This is the upper core of a throwable robot's front section. It ties the parts around it together and cushions them; the side plates carry the axles. We need 40 a year.

Measure back from the nose face, up from the mid-plane and out from the centreline.

- Below: a flat core layer at height 16.
- Sides: plates at 70 out.
- Front: a cross-piece whose back is at 16. The section ends at 206.
- A phone-drawer guide, 110 wide, runs back to 180, where its corners are rounded to 4.5. A soft pad over it fills the space up to height 36.
- The lid lies at height 36. Its two fastening strips, 10 x 100 and 2 thick in all, are centred 61 out and 112 back.
- An aluminium bar, 4 thick with its top at 36, crosses from 188 to 206.
- Blocks on the side plates reach in to 65 out, from 185 back to the end, above height 28. Ahead of each block a rib, above height 32, tapers from 65 out to the plate, which it meets at 168.5.

The layer has to fill what its neighbours leave, weigh little and give in a landing. Closed-cell foam does that, and a router cuts it from sheet 20 mm thick, all from the top face.

The guide and its pad take the full height, so the channel goes right through and opens at the front. That leaves a U: two arms 15 mm wide, joined by a bridge 26 mm long at the back. The bar's rebate is 4 mm deep and leaves 16 mm of foam in the bridge.

Rebates 2 mm deep sink the fastening strips, so that the lid lies on the foam. They are 12 mm wide and 109 mm long, because the 4.5 mm corner radius of the cutter must stay clear of the strip's square ends. The notches for the side blocks have 0.5 mm to spare. Each runs on at the same depth to take the rib, and ends 0.5 mm ahead of it; that leaves 4.5 mm empty below the rib, but needs only one pocket a side. Pockets that reach an outer edge run out past it, which leaves no rounded corner there.

CAD program (build123d, mm):

```python
"""Front top layer."""

from build123d import *

HINGE_Y = 214.5
GAP = 8.5  # hinge axis to the end of each section, so that rigid skins clear over the range; rubber lips close it to a seam
FRONT_X = 70
FOAM_Z = 36
SEAT_Z = 16  # top of the middle layer, and radius of an axle
FOAM_R = 4.5  # routed inside corners
RUN_OUT = 6  # an open pocket runs this far past the edge
LOOP_T = 1  # each half of the hook-and-loop tape
FRONT_TAPE = (61, 112, 10, 100)
WALL = 2
EDGE = 0.5  # broken edges and lead-ins
FRONT_END = HINGE_Y - GAP
SADDLE_Y0 = 46
POST_Y = 14  # the latches catch behind the guide's posts
GUIDE_X = 55
GUIDE_Y1 = 180
BAR_W, BAR_T = 18, 4  # aluminium bar under each band, tenoned into both cheeks
TENON_L = 16
LUG_T = 6
TENON_X = FRONT_X + (LUG_T - TENON_L) / 2
BLOCK_Z = 28
RIB_END = SADDLE_Y0
UP = (Align.CENTER, Align.CENTER, Align.MIN)


def block(x0, x1, y0, y1, z0, z1):
    """A box between limits, to add to or take from the part being built."""
    return Solid.make_box(x1 - x0, y1 - y0, z1 - z0, Plane((x0, y0, z0)))


def pair(x0, x1, *rest):
    """A pocket and its mirror image."""
    return [(x0, x1, *rest), (-x1, -x0, *rest)]


def tape_rebates(x, y, width, length):
    return pair(x - width / 2 - 1, x + width / 2 + 1, y - length / 2 - FOAM_R, y + length / 2 + FOAM_R, FOAM_Z - 2 * LOOP_T)


OPEN_FRONT = FRONT_X + RUN_OUT
FRONT_REBATE = (-OPEN_FRONT, OPEN_FRONT, FRONT_END - BAR_W, FRONT_END + RUN_OUT)
FRONT_NOTCH = (TENON_X - EDGE, OPEN_FRONT, HINGE_Y - RIB_END - EDGE, FRONT_END + RUN_OUT)
FRONT_TOP = {
    "blank": (-FRONT_X, FRONT_X, POST_Y + WALL, FRONT_END, SEAT_Z, FOAM_Z),
    "pockets": {
        "tape rebates": tape_rebates(*FRONT_TAPE),
        "rebate for the strap bar": [(*FRONT_REBATE, FOAM_Z - BAR_T)],
        "notches for the mortise blocks": pair(*FRONT_NOTCH, BLOCK_Z - EDGE),
        "drawer channel": [(-GUIDE_X, GUIDE_X, POST_Y - RUN_OUT, GUIDE_Y1, SEAT_Z)]}}
layer = FRONT_TOP

bottom, top = layer["blank"][4:]
with BuildPart() as foam:
    add(block(*layer["blank"]))
    for side, face in (("pockets", top), ("underside", bottom)):
        for x0, x1, y0, y1, floor in sum(layer.get(side, {}).values(), []):
            with BuildSketch(Plane.XY.offset(face)) as pocket:
                with Locations(((x0 + x1) / 2, (y0 + y1) / 2)):
                    RectangleRounded(x1 - x0, y1 - y0, FOAM_R)
            extrude(pocket.sketch, amount=floor - face, mode=Mode.SUBTRACT)
    for x, y, d, floor in sum(layer.get("holes", {}).values(), []):
        with Locations((x, y, floor)):
            Cylinder(d / 2, top - floor, align=UP, mode=Mode.SUBTRACT)

result = foam.part
```
